The blade carrier of the mower sits below the end of the engine's crankshaft, and this part joins the two. 600 a year.

Heights are from the shaft's lower end, upward. The shaft is 25 mm in diameter with a parallel key 8 wide and 7 high, from 19 to 69. A belt pulley with its lower face at 47 shares shaft and key. The carrier is 8 mm thick, with its top face at -16.6. An M10 bolt through the carrier's middle screws into the shaft and draws carrier, your part and pulley against a shoulder. The carrier also has two 8.4 mm holes, 29 mm either side of the axis, for M8 × 20 bolts from below.

The engine gives 14 N·m at 2,800 rpm, and blades hit stones. Around height 32 to 35 the part passes through a 64 mm hole in the deck. Wet grass surrounds it.

The part is a spacer, a coupling and a seat in one. It must fill the distance from carrier to pulley exactly, so its length is 16.6 + 47 = 63.6 mm; the centre bolt can then clamp the whole stack.

I turn it from C45 bar and zinc plate it. The body is 44 mm in diameter, which leaves 10 mm all round in the deck's hole. At the bottom it widens to an 80 mm flange, a broad seat that keeps the carrier from rocking when one blade strikes.

The flange is 12 mm thick. An M8 × 20 bolt passes the 8 mm carrier and so has 12 mm of thread, one and a half diameters.

The 25 mm bore has a broached keyway along its full length. About 24 mm of straight key lies inside the hub. From 14 N·m the key carries 1,120 N on 24 × 2.7 mm, or 17 MPa, which leaves plenty for a blow from a stone.

The model, in CadQuery:

```python
"""Cutter hub. z points up from the flange's seat on the carrier, which lies 16.6 below the shaft's end.

BELT_Z, BLADE_Z and CARRIER_Z are heights above the ground, where the shaft's end is at 107.
"""

import cadquery as cq

SIDES = (-1, 1)  # left, right
HEAVY = 4
CRANKSHAFT = 25
BELT_Z = 164
PULLEY_W = 20
BLADE_Z = 68
BLADE_PLAY = 0.4
BLADE_DROP = 10
BLADE_JOURNAL = (22, HEAVY + BLADE_PLAY)
CARRIER_Z = BLADE_Z + BLADE_DROP + BLADE_JOURNAL[1]
CARRIER_T = 8
DRIVE_BOLT_R = 29
CUTTER_HUB_D = 44
CUTTER_FLANGE = (80, 12)
CUTTER_HUB_L = BELT_Z - PULLEY_W / 2 - CARRIER_Z - CARRIER_T
KEYS = {15: (5, 5, 16, 3, 2.3), 25: (8, 7, 50, 4, 3.3)}  # DIN 6885 by shaft: width, height, length, depth in shaft and hub
KEYWAY_PLAY = 0.03

(flange, thick), r = CUTTER_FLANGE, CUTTER_HUB_D / 2
key_reach = CRANKSHAFT / 2 + KEYS[CRANKSHAFT][4]  # from the axis, toward +x

hub = (
    cq.Workplane("XZ")
    .moveTo(CRANKSHAFT / 2, 0)
    .lineTo(flange / 2 - 0.5, 0)
    .lineTo(flange / 2, 0.5)
    .lineTo(flange / 2, thick)
    .lineTo(r + 1, thick)
    .tangentArcPoint((r, thick + 1), relative=False)
    .lineTo(r, CUTTER_HUB_L - 0.5)
    .lineTo(r - 0.5, CUTTER_HUB_L)
    .lineTo(CRANKSHAFT / 2, CUTTER_HUB_L)
    .close()
    .revolve(360, (0, 0, 0), (0, 1, 0))
)

keyway = (
    cq.Workplane("XY")
    .center(key_reach / 2, 0)
    .rect(key_reach, KEYS[CRANKSHAFT][0] + KEYWAY_PLAY)
    .extrude(CUTTER_HUB_L)
)
drive_bolts = (
    cq.Workplane("XY")
    .pushPoints([(0, s * DRIVE_BOLT_R) for s in SIDES])
    .circle(8 / 2)
    .extrude(CUTTER_HUB_L)
)

result = hub.cut(keyway).cut(drive_bolts)
```
